Please close the back of a robot joint's motor. Datum is the end face of the motor's carrier, a tube of Ø158 outside and Ø140 bore; plus is outward. Six M5 screws on Ø149, from 0°, run through the carrier.

The shaft's rear bearing, 45 × 68 × 12, spans z = −6 to +6. A brake, Ø96 and 10 N m, bolts on at z = +6 with three M4 on Ø87 from 30° and holds the bearing's outer ring. Four M4 spacers for a circuit board stand on Ø122 from 45°. A heat-conducting block from that board needs two M4, 41 mm apart on a line that passes 51 mm from the centre, evenly either side of 90°.

Windings reach to z = −4, down to Ø97. Their leads leave at 90°, 53 mm out, 20 mm across, with a 24 mm wide plug already fitted. We need 400 a year.

The bearing sets the accuracy, so its seat and the spigot that centres the shield in the carrier are turned in 6061, which also spreads the heat from the board's block into the carrier.

The plate is 5.85 mm thick, which leaves its outer face 0.15 mm below that of a bearing of full width. A 6 mm plate, level with it, doesn't surely clamp the ring: a bearing of this size may be up to 0.12 mm narrower than 12 mm, and its ring then floats by as much under the brake. So the seat is 11.85 ± 0.02 mm deep: the ring always stands 0.01 to 0.17 mm proud and the brake clamps it. A Ø78 hub carries the rest of the bearing inward and ends in a 2 mm lip. The lip's Ø62 bore touches only the outer ring.

The spigot is Ø139.92 and only 2.5 mm long: it stops 1.5 mm short of the windings. The hub passes inside them with 9.5 mm to spare all round.

For the leads I mill a slot 22 mm wide, open at the rim. The cable slides in sideways, so the wider plug never has to pass through. The M4 threads go right through the 8.35 mm of plate and spigot.

The part in CadQuery (millimetres):

```python
"""Large end shield. The brief's datum, the end face of the motor's carrier, lies at z = 166 here; outward is +z."""

import cadquery as cq

bearing = 68  # outside diameter
bearing_wide = 12
hub = 78  # round each bearing
lip = 2
abut = 62  # bore of what bears on a bearing's outer ring alone
shield_play = 0.08  # of the end shield's slotted pilot
brake_circle = 87
screw = 4  # brake, standoffs and cap
post_circle = 122
lead_at = 53  # radius of the motor's leads and of their plug
plug = (9, 24, 15)
BRIDGE_SCREWS = (41, 51)

motor = 158  # outside of gear and motor carrier
stator = 140
carrier_end = 166
shield_end = 172
tie_count, tie_circle = 6, 149
PILOT_LONG = 2.5
BEARING_PROUD = 0.15  # over the end shield's face, so that the brake clamps a narrow bearing too; the seat's depth is held to 0.02 either way
TIE_CLEAR = 5.5
MOTOR_LEAD_AT = 90

rear_bearing = shield_end - bearing_wide
pilot = (stator - shield_play) / 2
step = carrier_end - PILOT_LONG
nose = rear_bearing - lip
face = shield_end - BEARING_PROUD
lead_slot = plug[1] - 2  # Width of the slot for the motor's leads. It is open at the rim, so that their plug needn't pass it.
bore_chamfer, chamfer = 0.3, 0.5

body = (
    cq.Workplane("XZ")
    .polyline([
        (abut / 2 + bore_chamfer, nose),
        (hub / 2 - chamfer, nose),
        (hub / 2, nose + chamfer),
        (hub / 2, step),
        (pilot - chamfer, step),
        (pilot, step + chamfer),
        (pilot, carrier_end),
        (motor / 2 - chamfer, carrier_end),
        (motor / 2, carrier_end + chamfer),
        (motor / 2, face - chamfer),
        (motor / 2 - chamfer, face),
        (bearing / 2 + chamfer, face),
        (bearing / 2, face - chamfer),
        (bearing / 2, rear_bearing),
        (abut / 2, rear_bearing),
        (abut / 2, nose + bore_chamfer),
    ])
    .close()
    .revolve(360, (0, 0), (0, 1))
)

slot = (
    cq.Workplane("XY", origin=(0, lead_at + motor / 4, step))
    .slot2D(motor / 2 + lead_slot, lead_slot, MOTOR_LEAD_AT)
    .extrude(shield_end - step)
)

top = cq.Workplane("XY", origin=(0, 0, face))
result = (
    body.cut(slot)
    # tie screws
    .copyWorkplane(top)
    .polarArray(tie_circle / 2, 0, 360, tie_count)
    .hole(TIE_CLEAR)
    # posts
    .copyWorkplane(top)
    .polarArray(post_circle / 2, 45, 360, 4)
    .hole(screw)
    # brake screws
    .copyWorkplane(top)
    .polarArray(brake_circle / 2, 30, 360, 3)
    .hole(screw)
    # bridge screws
    .copyWorkplane(top)
    .pushPoints([(side * BRIDGE_SCREWS[0] / 2, BRIDGE_SCREWS[1]) for side in (-1, 1)])
    .hole(screw)
)
```
